- A walking robot is parked hanging from two snap hooks. This part is what one hook grips. 20 a year.
- It spans the chest from front to back, between two panels 82 mm apart inside.
- Just inside each panel a wall 1.5 mm thick supports it. The walls reach 11.5 mm down from the chest's top; the part's axis lies 6.5 mm down.
- An M3 screw through each 1 mm panel holds its end.
- The hook's mouth passes 8 mm at most.
- The robot with costume weighs up to 10.5 kg. Assume that one hook may carry it all, with a jerk of three times the weight, at mid-span.
- No permanent bend is allowed.

Take the bad case first: 3 × 10.5 × 9.81 = 309 N in the middle of an 80.5 mm span. That bends the part with 309 × 80.5 / 4 = 6.2 N m.

A round bar suits a hook and needs no orientation. At 6 mm across its section modulus is 21.2 mm³, so it bears 293 MPa. Ordinary 6061-T6 yields at about 275 MPa and would stay bent; 7075-T6, at about 500 MPa, has a good reserve. A 5 mm bar would reach 507 MPa and use all of it. The 6 mm bar also passes the hook's mouth, and its hole leaves about 2 mm of wall below.

It is bright bar, so the outside needs no turning. The lathe faces it to 82 mm, chamfers both ends by 0.3 mm, and drills and taps them M3, with 8 mm of thread. The panels' screws then clamp against the end faces, and the bar also holds the panels at their distance.

CAD program (build123d, mm):

```python
"""Tether bar."""

from build123d import *

SKIN = 1  # the torso's panels
M3 = 3
CORE_M3 = 2.5
LEAD_IN = 0.3
POST_D = 6
POST_THREAD, POST_DRILL = 8, 10
TORSO_D = 84
TORSO_SPAN = TORSO_D - 2 * SKIN
UP = (Align.CENTER, Align.CENTER, Align.MIN)
length = TORSO_SPAN

with BuildPart() as post:
    Cylinder(POST_D / 2, length, align=UP)
    chamfer(post.edges().filter_by(GeomType.CIRCLE), LEAD_IN)
    with Locations((0, 0, 0), (0, 0, length)):
        Hole(M3 / 2, POST_THREAD)
        Hole(CORE_M3 / 2, POST_DRILL)

result = post.part
```
